Inside a softener's control valve, a spring presses a slowly turning rotor down. Something must sit between the two, keep the spring central, and stop the O-ring above from dropping out of its seat.

Heights from the rotor's rib tops:
- Eight radial ribs of glass-filled PP, about 2.7 mm wide, reach out to 17.5 mm radius.
- Stem through the middle: 23.9 mm at z 0, 23.7 mm at z 12.
- Wave spring, 28.4 mm bore, 35.6 mm outside, 400 N at 8.5 mm height. Its upper end bears on the cover at z 10.5.
- O-ring: its underside at z 12.7, in a cover bore of 27.9 mm. The bore's mouth opens to 29.1 mm at z 10.5.
- Duty: about one turn at 1.3 rpm per regeneration, under water at 8.6 bar, 4 to 40 °C, no grease.

60,000 a year.

Acetal slides on the ribs without grease and hardly swells in water. The ribs touch about 115 mm², so 400 N gives 3.5 MPa, which is modest at this speed.

The flange is 2 mm thick, because that leaves the spring exactly 8.5 mm under the cover. At 36 mm across it carries the spring's whole width. A sleeve of 27.9 mm stands up through the spring with 0.25 mm a side and centres it. The sleeve goes on into the cover's bore, tapering to 27.6 mm, and ends at z 12.6, about 0.1 mm under the O-ring. There it backs the ring without squeezing it.

The bore tapers from 24.3 to 24.0 mm along with the stem, and keeps about 0.2 mm a side. All the draft runs one way from the running face, so a plain two-plate mould parted there is enough.

The model, in CadQuery:

```python
"""Thrust washer. Its sleeve centres the wave spring, and backs the stem's lower O-ring."""

import math
import cadquery as cq

DRAFT = 0.6
STEM_D = 23.6
THRUST_Z = 98.5
THRUST_T = 2
WAVE_BORE = 28.4
WAVE_D = 35.6
LOWER_SEAL_Z = 112.5
STEM_CORD = 2.65


def tan(angle):
    return math.tan(math.radians(angle))


def pin(d, z0, z1, draft=DRAFT):
    """A post or cored hole, d across at z0, that tapers toward z1."""
    return (
        cq.Workplane("XZ")
        .polyline([(0, z0), (d / 2, z0), (d / 2 - abs(z1 - z0) * tan(draft), z1), (0, z1)])
        .close()
        .revolve(360, (0, 0, 0), (0, 1, 0))
    )


top = LOWER_SEAL_Z - STEM_CORD / 2 - 0.1 - THRUST_Z
washer = (
    pin(WAVE_D + 0.4, 0, THRUST_T)
    .union(pin(WAVE_BORE - 0.5, 0, top))
    .cut(pin(STEM_D + 0.7, 0, top))
)

result = washer
```
